Round each coaxial input jack of an RF matching unit sits a sliding piece that the cable's coupling nut pushes in, so that it presses a safety switch while the cable is on. From the jack's axis and the panel's face, the jack is 19.05 mm across and 33 mm high on a 30 mm square flange; a guard's underside stops the piece outward at 18 mm, with a 39 mm round opening in its 2 mm sheet, and the switch's button stands 11.8 mm high at (-36, 0), its bush 6 mm high. Four 5 mm guide pins at (±23, ±10) carry 9 mm springs of about 1.2 N/mm, already compressed 2 mm, and allow 4.5 mm of travel; guard posts, 4.2 mm thick, stand at (23, ±19), the air is at 15 to 40 °C and nothing may flake, for 600 a year.

The piece has to slide freely on dry pins and round a threaded jack without shedding particles. Acetal suits that, and at 600 a year it is milled from plate rather than moulded.

A 6 mm plate lies under the guard. At rest its back is 12 mm from the panel, 0.2 mm clear of the switch's button. Fully in, it is at 7.5 mm, still 1.5 mm above the switch's bush. The plate reaches 41 mm toward the switch, to cover the button at 36 mm, and 29 mm the other way. At 30 mm wide there, it clears the guard posts by 1.9 mm.

A 38 mm boss, 4 mm high, passes the guard's opening and stands 2 mm proud, where the nut meets it. Round the boss the plate is 41 mm across, so it can't come out through the 39 mm opening.

Its bores leave about 0.5 mm round the jack and 0.25 mm round each pin.

CAD program (build123d, mm):

```python
"""Plunger. The origin is on the jack's axis at the plate's back, 12 mm out from the panel at rest; z points outward."""

from build123d import *

PIN_HOLES = [(x, y) for x in (-23, 23) for y in (-10, 10)]
PLUNGER_D, PLUNGER_BORE, PLUNGER_BOSS = 38, 20, 4
PLUNGER_PLATE = 6
PIN_HOLE = 5.5
STANDING = (Align.CENTER, Align.CENTER, Align.MIN)


def disc(diameter, bottom, top, mode=Mode.ADD, at=((0, 0),)):
    with Locations(*[(x, y, bottom) for x, y in at]):
        Cylinder(diameter / 2, top - bottom, align=STANDING, mode=mode)


def bore(diameter, bottom, top, at=((0, 0),)):
    disc(diameter, bottom, top, Mode.SUBTRACT, at)


with BuildPart() as plunger:
    with BuildSketch() as plate:
        with Locations((-6, 0)):
            Rectangle(70, 30)
        Circle(PLUNGER_D / 2 + 1.5)
        fillet(plate.vertices(), 5)
    extrude(amount=PLUNGER_PLATE)
    disc(PLUNGER_D, PLUNGER_PLATE, PLUNGER_PLATE + PLUNGER_BOSS)
    Hole(PLUNGER_BORE / 2)
    bore(PIN_HOLE, 0, PLUNGER_PLATE, PIN_HOLES)

result = plunger.part
```
